Under a patient table hangs a sheet steel box with cable couplings. Service staff open it a few times a year through a window in its front; this part closes that window.

Datum: lower left corner of the box front, which is flat, 363 mm wide and 169 mm high.

- Window: from 88 to 308 mm across and from 45 to 155 mm up.
- M3 threads in the box wall at (74, 21), (74, 155), (348, 21) and (348, 155).
- The bottom edge of the box is bent, and its front is flat only from 4 mm up.
- The part must not reach beyond the edges of the box front, where sleeves and drapes could catch.
- Splashes from above, wiping with disinfectant.
- 300 a year.

It is opened only a few times a year, so four M3 screws do, without hinge or latch. The door is a flat plate of 2 mm DC01, laser-cut and powder-coated. At this thickness it lies flat between screws up to 274 mm apart without a folded rim.

The plate is 355 x 160 mm. It stays 2 mm inside the box front at the top and right, 6 mm at the left and 7 mm at the bottom, where it clears the bent edge by 3 mm. All corners are rounded, so nothing catches.

It overlaps the window by at least 12 mm, the least being at the top. The upper left corner is cut back to 61 mm from the datum, which still leaves 27 mm of overlap beside the window. The screw holes are 3.4 mm.

The part in build123d (millimetres):

```python
"""Connection box door.

The datum, the lower left corner of the box front, lies at x = 482, y = -420, z = 545. Seen from the front, x runs to the right and z up.
"""

import math
from dataclasses import dataclass, replace
from build123d import *

PITCH = {3: 0.5, 4: 0.7, 5: 0.8, 6: 1, 8: 1.25, 10: 1.5, 12: 1.75}
CLEARANCE = {3: 3.4, 4: 4.5, 5: 5.5, 6: 6.6, 8: 9, 10: 11, 12: 13.5}
COUNTERBORE = {3: 6.5, 4: 8.5, 5: 9.5, 6: 11.5, 8: 15, 10: 18, 12: 20}
COUNTERSINK = {8: 17.92, 12: 26.88}  # ISO 10642
BOX_Y = (-420, -300)
BOX_T = 2
BOX_DOOR = [(543, 712, 3), (543, 598, 6), (488, 568, 6), (488, 552, 3), (843, 552, 3), (843, 712, 3)]


def grid(us, vs):
    return [(u, v) for u in us for v in vs]


def corners(points, left=0.0, closed=True):
    """Start, middle and end of each rounded corner of a line that is moved to its left."""
    spots, out = [Vector(p[0], p[1]) for p in points], []
    for k, p in enumerate(spots):
        come, go = (p - spots[k - 1]).normalized(), (spots[(k + 1) % len(spots)] - p).normalized()
        if not closed:
            come, go = (go, go) if k == 0 else (come, come) if k == len(spots) - 1 else (come, go)
        bend = math.atan2(come.cross(go).Z, come.dot(go))
        normal = Vector(-come.Y - go.Y, come.X + go.X).normalized()
        p += normal * (left / math.cos(bend / 2))
        radius = max(points[k][2] - math.copysign(1, bend) * left, 0.5) if len(points[k]) > 2 else 0
        run, rise = radius * abs(math.tan(bend / 2)), math.copysign(radius / math.cos(bend / 2) - radius, bend)
        out.append((p - come * run, p + normal * rise, p + go * run))
    return out


def face_of(bends):
    edges = []
    for (start, mid, end), following in zip(bends, bends[1:] + bends[:1]):
        if (end - start).length > 1e-6:
            edges.append(Edge.make_three_point_arc(start, mid, end))
        if (following[0] - end).length > 1e-6:
            edges.append(Edge.make_line(end, following[0]))
    return Face(Wire(edges))


def outline(points, inset=0.0):
    """A sketch through rounded corners."""
    area = sum(a[0] * b[1] - a[1] * b[0] for a, b in zip(points, points[1:] + points[:1]))
    return face_of(corners(points if area > 0 else points[::-1], inset))


def across(axis, at=0):
    """The sketch plane square to an axis. Its coordinates are (y, z), (x, z) or (x, y)."""
    return {"x": Plane.YZ.offset(at), "y": Plane.XZ.offset(-at), "z": Plane.XY.offset(at)}[axis]


def along(axis):
    return Vector(*(float(a == axis[-1]) for a in "xyz")) * (-1 if axis[0] == "-" else 1)


def pad(sketch, axis, start, end, mode=Mode.ADD):
    """Extrudes a sketch along an axis."""
    extrude(across(axis, start) * sketch, abs(end - start), dir=along(axis) * math.copysign(1, end - start), mode=mode)


def seat(at, out, x=None):
    """A place whose z points along out."""
    out, x = (along(v) if isinstance(v, str) else v for v in (out, x))
    return Plane(origin=at, z_dir=out, x_dir=x).location if x is not None else Plane(origin=at, z_dir=out).location


def seats(out, level, spots):
    return tuple(seat(across(out[-1], level).from_local_coords(spot), out) for spot in spots)


@dataclass(frozen=True)
class Bolts:
    """A pattern of screws. Each seat lies under a head; grip is what they pass before their thread."""
    size: int
    length: int
    grip: float
    seats: tuple
    sink: float = 0
    kind: str = "Cap screw"

    def at(self, *places):
        return replace(self, seats=tuple(place * s for place in places for s in self.seats))

    def threads(self):
        return [thread(self.size, (s * Pos(0, 0, -self.grip)).position, (s * Pos(0, 0, -self.length - 1)).position) for s in self.seats]


def thread(size, start, end, male=False, pitch=None):
    return {"male": male, "d": size, "pitch": pitch or PITCH[size], "from": list(start), "to": list(end)}


def hole_tools(profile, places):
    tool = Solid.revolve(Plane.XZ * outline(profile), 360, Axis.Z)
    add([tool.moved(place) for place in places], mode=Mode.SUBTRACT)


def clearance_holes(*patterns):
    for b in patterns:
        r, bore, top = CLEARANCE[b.size] / 2, COUNTERBORE[b.size] / 2, b.sink + 3
        mouth = [(0, top), (bore, top), (bore, 0), (r, 0)] if b.sink else [(0, 1), (r, 1)]
        if b.kind == "Countersunk screw":
            mouth = [(0, 0), (COUNTERSINK[b.size] / 2, 0), (r, r - COUNTERSINK[b.size] / 2)]
        hole_tools([*mouth, (r, -b.grip - 0.5), (0, -b.grip - 0.5)], b.seats)


def cover_screws(size, length, grip, places):
    return Bolts(size, length, grip, tuple(places), kind="Button screw")


DOOR_SCREWS = cover_screws(3, 10, BOX_T, seats("-y", BOX_Y[0] - BOX_T, grid((556, 830), (566, 700))))

with BuildPart() as p:
    pad(outline(BOX_DOOR), "y", BOX_Y[0] - BOX_T, BOX_Y[0])
    clearance_holes(DOOR_SCREWS)

result = p.part
```
